- Job: cover the drive board inside a robot joint, and carry the small bearing holder that steadies a cable tube on the joint's axis.
- Datum: the joint's axis; x points toward the wires' way out.
- Posts: M3 hexagon posts, 5.5 mm across flats, above and below the plate at radius 63 mm and 45°, 135°, 225° and 315°.
- Bearing holder: 30 mm skirt through the plate, 36 mm brim on top. It must be free to centre itself on the tube before it is fixed.
- Five cable plugs on the board, centred at (51, 2), (49, −17), (40, −28), (45, −32) and (47, 24), are pulled upward with the plate in place.
- A solenoid, 13 mm radially by 15 mm across, passes through the plate's level at radius 50 mm and 240°.
- Encoder head below: screw heads 5.5 mm across at (−54, ±8.5), leads rising between them. Its ring, 49 mm across, must stay visible.
- Light loads. 8,000 a year.

Four posts set the corners, so the plate starts as a 98 mm square of 1.5 mm aluminium sheet, with 3.4 mm holes on the posts. The rest is clearance for what rises past it.

On the x side a bay about 15 mm deep frees all five plugs and leaves two ears for the posts. A slot 17 mm wide passes the solenoid with 1 mm on each side. Opposite the bay, a shallow notch leaves 6 mm beside the encoder's screw heads for leads and a driver.

The middle hole is 30.4 mm, so the bearing holder can shift by 0.2 mm any way until its adhesive sets; an exact hole would force the tube off its axis. A 13 mm hole beside it shows the encoder's ring, with 3 mm of metal between the two.

Everything is flat and open to the edge or round, so a laser cuts it in one pass. Tumbling takes off edges that could cut wires.

The part in build123d (millimetres):

```python
"""Shoulder cover plate."""

import math
from dataclasses import dataclass
from build123d import *

sin = lambda degrees: math.sin(math.radians(degrees))
cos = lambda degrees: math.cos(math.radians(degrees))
tan = lambda degrees: math.tan(math.radians(degrees))
polar = lambda r, degrees: (r * cos(degrees), r * sin(degrees))
swung = lambda at, turn, about=(0, 0): (about[0] + at[0] * cos(turn) - at[1] * sin(turn), about[1] + at[0] * sin(turn) + at[1] * cos(turn))
circle_of = lambda r, count, start=0: [polar(r, start + 360 * k / count) for k in range(count)]
PILOT_PLAY = 0.04  # on the diameter
CLEARANCE = {2.5: 2.9, 3: 3.4, 4: 4.5, 5: 5.5, 6: 6.6, 8: 8.5}
VEE_DEPTH = 3
VEE_INSET = 12.5
VEE_HALF_BAND = 6
PILOT_LENGTH = 3
COLLAR_BORE_R = 39
COLLAR_LENGTH = 7.5
COLLAR_SEAT, COLLAR_THROAT_R = 1, 36
GEAR_RATIO = 101
GEAR_EFFICIENCY = 0.8
FIXED_BOLTS, OUTPUT_BOLTS = 12, 16
PLATE_SCREW_ANGLES = (30, 150, 210, 330)
PLATE = 4
WAVE_SPRING, CLUTCH_SPRING = 1.8, 2.4  # fitted heights
CLUTCH_FRICTION = 0.18  # bronze on steel, dry
SPLINE_RIM = 2.5
GENERATOR_GAP = 4
GENERATOR_PLAY = 0.2
BRAKE_ANGLE = 240
BRAKE_STEM = 2.5
STAR = 2
STAR_GAP = 0.55
FRICTION_WASHER = 1
WASHER_RIM = 4.5
BOARD = 1.6
BOARD_POST = 10
COVER_POST = 15
COVER = 1.5
HEAD_HEIGHT = 9
HEAD_WIDTH = 24
HEAD_SCREW_PITCH = 17
OUTPUT_RING = 1.2
RING_HUB = 4.9
READ_GAP = 0.3
STEADY_BEARING, STEADY_WALL, STEADY_BRIM, STEADY_ROOM = 4, 1.5, 3, 1.3
SOLENOID = (13, 15, 20)
HEAT_WIDTH = 9
HEAT_GAP = 1.5
HEAT_SCREW_ANGLES = (62, 118)
DRIVE_PLUGS = {"J1": (0, 1.5), "J2": (0, -10), "J3": (-3, -20), "J4": (3, -20), "J5": (0, 15)}
SHOULDER_PLUGS = {"J1": (0, 2), "J2": (1, -17.5), "J3": (-2, -31.5), "J4": (4, -31.5), "J5": (2, 24)}
ENCODER_PLUGS = {"J7": (17.3, ("GND", "ENC_Z", "ENC_A", "+3V3", "ENC_B")), "J8": (27.7, ("GND", "ABS_CS", "ABS_CLK", "+3V3", "ABS_DATA", "GND"))}


@dataclass(frozen=True)
class Size:
    """One size of joint. Its frame: z along the joint's axis toward the cap, x along the neck, zero where the two cross."""

    name: str
    r: float
    wall: float
    mouth: float
    neck: float
    neck_wall: float
    band: float
    crotch: float
    saddle: float
    rim: float
    slant: float
    cap_top: float
    cap_tilt: float
    cap_edge: float
    gear: int
    gear_r: float
    spline_r: float
    teeth_r: float
    gear_face: float
    spline_h: float
    roller_h: float
    brim_h: float
    fixed_r: float
    output_r: float
    bolt: int
    bolt_length: int
    bulkhead: float
    pilot_r: float
    bearing: str
    journal_r: float
    bearing_r: float
    bearing_h: float
    seal_r: float
    seal_h: float
    nose_r: float
    nose_seal_r: float
    end_r: float
    groove_r: float
    circlip: float
    flat: float
    star_ring: float
    shaft_bore_r: float
    tube_r: float
    tube_bore_r: float
    steady: str
    steady_r: float
    ring_r: float
    bundle: float
    stator_r: float
    gap_r: float
    rotor_bore_r: float
    stack_z: float
    stack: float
    winding: float
    post_r: float
    post_angles: tuple
    cap_post: float
    head_angle: float
    disc_r: float
    motor_torque: float
    motor_amps: float
    brake_torque: float
    preload: int
    gear_torque: float
    peak: float
    waist: float = 0  # length of the relief that lightens the motor shaft under the rotor's middle

    clamped = property(lambda s: s.pilot_r > 0)
    vee_r = property(lambda s: s.r - VEE_INSET)
    vee_root_r = property(lambda s: s.vee_r - VEE_DEPTH)
    flange_r = property(lambda s: s.vee_root_r if s.clamped else COLLAR_BORE_R - PILOT_PLAY / 2)
    flange_face = property(lambda s: -s.mouth - s.band + (VEE_HALF_BAND if s.clamped else -COLLAR_SEAT))
    flange_front = property(lambda s: s.flange_face - (PILOT_LENGTH if s.clamped else 0))
    rim_r = property(lambda s: s.spline_r + SPLINE_RIM)
    generator_clip_z = property(lambda s: s.gear_face + GENERATOR_GAP - GENERATOR_PLAY - s.circlip)
    drive_flat_r = property(lambda s: max(s.end_r - s.flat, s.nose_r + 0.1))
    neck_end = property(lambda s: s.neck + (VEE_HALF_BAND if s.clamped else COLLAR_LENGTH))
    throat_r = property(lambda s: s.pilot_r if s.clamped else COLLAR_THROAT_R)
    roller_z = property(lambda s: s.gear_face + s.spline_h)
    gear_top = property(lambda s: s.roller_z + s.roller_h + s.brim_h)
    floor = property(lambda s: s.gear_top + s.bulkhead)
    front_bearing = property(lambda s: s.gear_top + s.seal_h + 1)
    hub_top = property(lambda s: s.front_bearing + s.bearing_h)
    stack_top = property(lambda s: s.stack_z + s.stack)
    sleeve_r = property(lambda s: s.stator_r + s.wall)
    sleeve_top = property(lambda s: s.stack_top + s.winding + 3)
    boss_r = property(lambda s: s.stator_r + 6)
    plate_top = property(lambda s: s.sleeve_top + PLATE)
    plate_chord = property(lambda s: s.stator_r + 7)
    rear_bearing = property(lambda s: s.plate_top - 2 - WAVE_SPRING - s.bearing_h)
    brake_z = property(lambda s: s.plate_top + 1)
    circlip_z = property(lambda s: s.brake_z + 2 * FRICTION_WASHER + STAR + CLUTCH_SPRING)
    clutch_force = property(lambda s: round(1000 * s.brake_torque / (2 * CLUTCH_FRICTION * (s.end_r + WASHER_RIM / 3)), -1))
    star_r = property(lambda s: s.boss_r - BRAKE_STEM / 2 - STAR_GAP)
    hub_r = property(lambda s: s.end_r + 3.5)
    board_z = property(lambda s: s.plate_top + BOARD_POST)
    board_top = property(lambda s: s.board_z + BOARD)
    board_r = property(lambda s: s.post_r + 5)
    board_chord = property(lambda s: s.post_r + (1 if s.r < 50 else -3))
    cover_z = property(lambda s: s.board_top + COVER_POST)
    cover_top = property(lambda s: s.cover_z + COVER)
    well_z = property(lambda s: s.cover_top + s.cap_post)
    ring_z = property(lambda s: s.board_top + HEAD_HEIGHT - READ_GAP - OUTPUT_RING)
    steady_z = property(lambda s: s.ring_z + RING_HUB + 0.6)
    tube_top = property(lambda s: s.steady_z + STEADY_BEARING - 0.3)
    grommet_z = property(lambda s: s.steady_z + STEADY_BEARING + STEADY_ROOM)
    rated = property(lambda s: min(s.gear_torque, round(s.motor_torque * GEAR_RATIO * GEAR_EFFICIENCY)))
    heat_radii = property(lambda s: (s.star_r + HEAT_GAP, max(s.post_r + 3.5, s.star_r + HEAT_GAP + HEAT_WIDTH)))
    heat_screws = property(lambda s: [polar(sum(s.heat_radii) / 2, a) for a in HEAT_SCREW_ANGLES if s.clamped])
    encoder_plugs = property(lambda s: {ref: (s.head_r + 2, s.head_angle - math.degrees(along / (s.head_r + 2))) for ref, (along, _) in ENCODER_PLUGS.items()})
    head_r = property(lambda s: min(s.boss_r + 4, s.post_r - 1))
    posts = property(lambda s: [polar(s.post_r, a) for a in s.post_angles])
    plate_screws = property(lambda s: [polar(s.boss_r, a) for a in PLATE_SCREW_ANGLES])
    brake_at = property(lambda s: polar(s.boss_r, BRAKE_ANGLE))
    fixed_bolts = property(lambda s: circle_of(s.fixed_r, FIXED_BOLTS, 180 / FIXED_BOLTS))
    output_bolts = property(lambda s: circle_of(s.output_r, OUTPUT_BOLTS, 180 / OUTPUT_BOLTS))
    output_seat = property(lambda s: s.flange_face + s.bolt + 0.3)
    head_screws = property(lambda s: [(s.head_r * cos(s.head_angle) - v * sin(s.head_angle), s.head_r * sin(s.head_angle) + v * cos(s.head_angle))
                                      for v in (-HEAD_SCREW_PITCH / 2, HEAD_SCREW_PITCH / 2)])
    plug_r = property(lambda s: s.board_chord - (9 if s.clamped else 6.5))
    plugs = property(lambda s: {ref: (s.plug_r + out, math.degrees(along / s.plug_r)) for ref, (out, along) in (SHOULDER_PLUGS if s is SHOULDER else DRIVE_PLUGS).items()})


SHOULDER = Size(
    "Shoulder", r=75.5, wall=4.5, mouth=81.5, neck=81.5, neck_wall=8, band=13, crotch=5, saddle=32,
    rim=61, slant=15, cap_top=90, cap_tilt=6, cap_edge=11,
    gear=32, gear_r=71, spline_r=55, teeth_r=41, gear_face=-80, spline_h=17, roller_h=23.5, brim_h=3.5,
    fixed_r=66, output_r=50, bolt=5, bolt_length=35, bulkhead=10, pilot_r=43,
    bearing="6806", journal_r=15, bearing_r=21, bearing_h=7, seal_r=18.5, seal_h=4, nose_r=12.5, nose_seal_r=16,
    end_r=14, groove_r=13.3, circlip=1.5, flat=1, star_ring=4.2, shaft_bore_r=11, tube_r=10, tube_bore_r=8.5, bundle=4.2,
    steady="6704", steady_r=13.5, ring_r=24.5,
    stator_r=44, gap_r=28, rotor_bore_r=18, stack_z=-16, stack=36, winding=7,
    post_r=63, post_angles=(45, 135, 225, 315), cap_post=15, head_angle=180, disc_r=40,
    motor_torque=3.4, motor_amps=14, brake_torque=4.4, preload=250, gear_torque=281, peak=330)


def outline(points):
    """A face in XY through corners (u, v). A third number rounds that corner, or chamfers it if it is negative."""
    corners = []
    for before, (u, v, *size), after in zip(points[-1:] + points[:-1], points, points[1:] + points[:1]):
        p = Vector(u, v)
        a, b = (Vector(*before[:2]) - p).normalized(), (Vector(*after[:2]) - p).normalized()
        if not size:
            corners.append([p])
        elif size[0] < 0:
            corners.append([p - a * size[0], p - b * size[0]])
        else:
            half = a.get_angle(b) / 2
            leg = size[0] / tan(half)
            corners.append([p + a * leg, p + (a + b).normalized() * size[0] * (1 / sin(half) - 1), p + b * leg])
    edges = []
    for here, there in zip(corners, corners[1:] + corners[:1]):
        if len(here) > 1:
            edges.append(Edge.make_three_point_arc(*here) if len(here) == 3 else Edge.make_line(*here))
        if (there[0] - here[-1]).length > 1e-6:
            edges.append(Edge.make_line(here[-1], there[0]))
    face = Face(Wire(edges))
    return face if face.normal_at().Z > 0 else -face


def cover_outline(s):
    if s.clamped:  # square, with a bay for the plugs and notches for the encoder head and the solenoid
        half, ear, bay, notch = s.post_r * cos(45) + 4.5, s.post_r * cos(45) - 4.5, s.board_chord - (26 if s is SHOULDER else 21), s.head_r - 5
        side = [(bay, ear - 6, 8), (bay + 6, ear, 1), (half, ear, 1), (half, half, 4), (-half, half, 4), (-half, HEAD_WIDTH / 2 + 8, 2), (-min(notch, half - 4), HEAD_WIDTH / 2 + 1, 2)]
        other, wide = [(x, -y, r) for x, y, r in side[::-1]], SOLENOID[1] / 2 + 1
        root, mouth = s.boss_r - SOLENOID[0] / 2 - 1, lambda v: (-half - v * cos(BRAKE_ANGLE)) / sin(BRAKE_ANGLE)
        slot = [(*swung((u, v), BRAKE_ANGLE), 1) for u, v in ((mouth(-wide), -wide), (root, -wide), (root, wide), (mouth(wide), wide))]
        return side + other[:3] + slot + other[3:]
    lobe = [(s.disc_r + 4, -7, 4), (s.post_r + 4.5, -4.5, 4), (s.post_r + 4.5, 4.5, 4), (s.disc_r + 4, 7, 4), (*polar(s.disc_r + 3.5, 45), 18), (*polar(s.disc_r + 3.5, 75), 18)]
    return [(u * cos(a) - v * sin(a), u * sin(a) + v * cos(a), r) for a in s.post_angles for u, v, r in lobe]


def cover_holes(s):
    """As (x, y, diameter). The tube's steady sits on the axis; the hole beside it shows the encoder's ring."""
    seat, large = 2 * (s.steady_r + STEADY_WALL) + 0.4, s.tube_bore_r + 4.5
    return [(0, 0, seat), (-(seat + large) / 2 - STEADY_BRIM, 0, large), *((x, y, CLEARANCE[3]) for x, y in s.posts)]


s = SHOULDER

with BuildPart() as plate:
    with BuildSketch():
        add(outline(cover_outline(s)))
        for x, y, d in cover_holes(s):
            with Locations((x, y)):
                Circle(d / 2, mode=Mode.SUBTRACT)
    extrude(amount=COVER)

result = plate.part
```
